A lift-out dust bin in a floor robot needs a top that users can open over the waste basket with two thumbs, and that keeps shut in handling and bears 200 Pa of suction. Measured from the bin's front wall and its rim, the bin is 88 mm wide, with 1 mm walls, R8 corners and a rear arc of 86.5 mm radius about a point 9 mm ahead of the front wall; its inside is straight for the top 2.5 mm, and 47 mm behind the front a lug on each side, 6 mm wide, stands out 0.9 mm and ends 6.2 mm below the rim. The robot's lid comes down to 1.6 mm above the rim when it is pushed, the side walls of its hatch are 62 mm from the middle, and 200,000 robots a year need one each.

Clasps that are flexed at every emptying suggest polypropylene, and moulding makes cover and clasps in one piece.

The cover is a 1 mm plate with the bin's outline, so it stays 0.6 mm below the robot's lid even when that is pushed. The suction pulls it onto the rim with about 6,500 mm² x 200 Pa = 1.3 N. Under it a ring 2.3 mm deep enters the bin's straight band with 0.25 mm of play; it centres the cover and stiffens its edge.

On each side an arm 8 mm wide hangs down, and its barb catches 0.7 mm under the lug. Above each arm the plate widens into a thumb tab, 16 mm long, that reaches 50 mm from the middle. Pushing it up rocks the arm outward and frees the barb. A window in the plate over each barb lets the mould form its upper side, so no slide is needed.

The part in FreeCAD (millimetres):

```python
"""Bin cover, the way up that it is used. The origin is the centre of the bin's rear arc, 38.2 below the rim; the bin's front wall is at y = -9 and faces +y."""

from math import atan2, degrees, radians, sqrt, tan

import FreeCAD as App
import Part
from FreeCAD import Vector

DRAFT = 0.75  # degrees
LEAD = 0.3  # lead-in chamfer
BODY_R = 110
LID_GAP = 0.25
BIN_WALL = 1
BIN_HALF = 44
BIN_FRONT = -9
BIN_R = 86.5
BIN_TOP = 38.2
CLASP_Y, CLASP_W, CLASP_GRIP, LUG_Z = -56, 8, 0.7, 32  # the two clasps of the bin's cover

UP = Vector(0, 0, 1)


def lean(height):
    """How far a drafted wall leans over that height."""
    return abs(height) * tan(radians(DRAFT))


def tongue(section, width):
    """A finger of that (y, z) section, which hangs down and has draft on its sides."""
    heights = [z for _, z in section]
    z0, z1 = max(heights), min(heights)
    points = [Vector(-width, y, z) for y, z in section]
    finger = Part.Face(Part.makePolygon(points + points[:1])).extrude(Vector(2 * width, 0, 0))
    top, foot = width / 2, width / 2 - lean(z0 - z1)
    points = [Vector(x, -BODY_R, z) for x, z in [(-top, z0), (top, z0), (foot, z1), (-foot, z1)]]
    sides = Part.Face(Part.makePolygon(points + points[:1])).extrude(Vector(0, 2 * BODY_R, 0))
    return finger.common(sides)


def bin_outline(grow, z):
    half, front, radius = BIN_HALF + grow, BIN_FRONT + grow, 8 + grow
    # the centres of the corners are the same for every outline
    x, y_front = BIN_HALF - 8, BIN_FRONT - 8
    y_rear = -sqrt((BIN_R - 8) ** 2 - x ** 2)
    turn = degrees(atan2(-y_rear, x))
    return Part.Wire([
        Part.makeCircle(radius, Vector(x, y_front, z), UP, 0, 90),
        Part.makeLine(Vector(x, front, z), Vector(-x, front, z)),
        Part.makeCircle(radius, Vector(-x, y_front, z), UP, 90, 180),
        Part.makeLine(Vector(-half, y_front, z), Vector(-half, y_rear, z)),
        Part.makeCircle(radius, Vector(-x, y_rear, z), UP, 180, 180 + turn),
        Part.makeCircle(BIN_R + grow, Vector(0, 0, z), UP, 180 + turn, 360 - turn),
        Part.makeCircle(radius, Vector(x, y_rear, z), UP, 360 - turn, 360),
        Part.makeLine(Vector(half, y_rear, z), Vector(half, y_front, z)),
    ])


BIN_SEAT = 2.5  # depth of the bin's straight band; the cover's ring ends 0.2 above its foot


def clasp_parts():
    """A clasp of the cover, which its thumb tab rocks open, and the window through which its barb is moulded; both face +y."""
    top, corner = BIN_TOP + BIN_WALL, BIN_HALF + 1 - lean(BIN_TOP - LUG_Z)
    barb, face, crest = corner - CLASP_GRIP, corner + 0.5, LUG_Z - 0.15
    ledge = [(barb, crest), (face, crest), (face + 0.1, top)]
    arm = [*ledge, (face + 1.2, top), (face + 1, crest - 2.5), (face, crest - 2.5), (barb, crest - 0.4)]
    return tongue(arm, CLASP_W), tongue([*ledge, (barb - 0.1, top)], CLASP_W)


CLASP_PLACES = [App.Placement(Vector(0, CLASP_Y, 0), App.Rotation(UP, turn)) for turn in (90, -90)]

plug, (clasp, window) = -BIN_WALL - LID_GAP, clasp_parts()
ring_foot = BIN_TOP - BIN_SEAT + 0.2

cover = Part.Face(bin_outline(0, BIN_TOP)).extrude(Vector(0, 0, BIN_WALL))

# thumb tabs
tab_l, tab_w = 10, CLASP_W + 8
tabs = []
for side in (1, -1):
    corner = Vector(side * (BIN_HALF + 1) - tab_l / 2, CLASP_Y - tab_w / 2, BIN_TOP)
    tab = Part.makeBox(tab_l, tab_w, BIN_WALL, corner)
    uprights = [e for e in tab.Edges if abs(e.CenterOfMass.z - BIN_TOP - BIN_WALL / 2) < 0.01]
    tabs.append(tab.makeFillet(2, uprights))

ring = Part.Face(bin_outline(plug, ring_foot)).extrude(Vector(0, 0, BIN_TOP - ring_foot))
ring = ring.makeChamfer(LEAD, [e for e in ring.Edges if abs(e.CenterOfMass.z - ring_foot) < 0.01])
cover = cover.multiFuse([*tabs, ring]).removeSplitter()

inside = plug - BIN_WALL
cover = cover.cut(Part.makeLoft([
    bin_outline(inside, ring_foot),
    bin_outline(inside - lean(BIN_TOP - ring_foot), BIN_TOP),
], True, True))

for place in CLASP_PLACES:
    cover = cover.cut(window.transformed(place.toMatrix()))
    cover = cover.fuse(clasp.transformed(place.toMatrix()))

result = cover.removeSplitter()
Part.show(result)
```
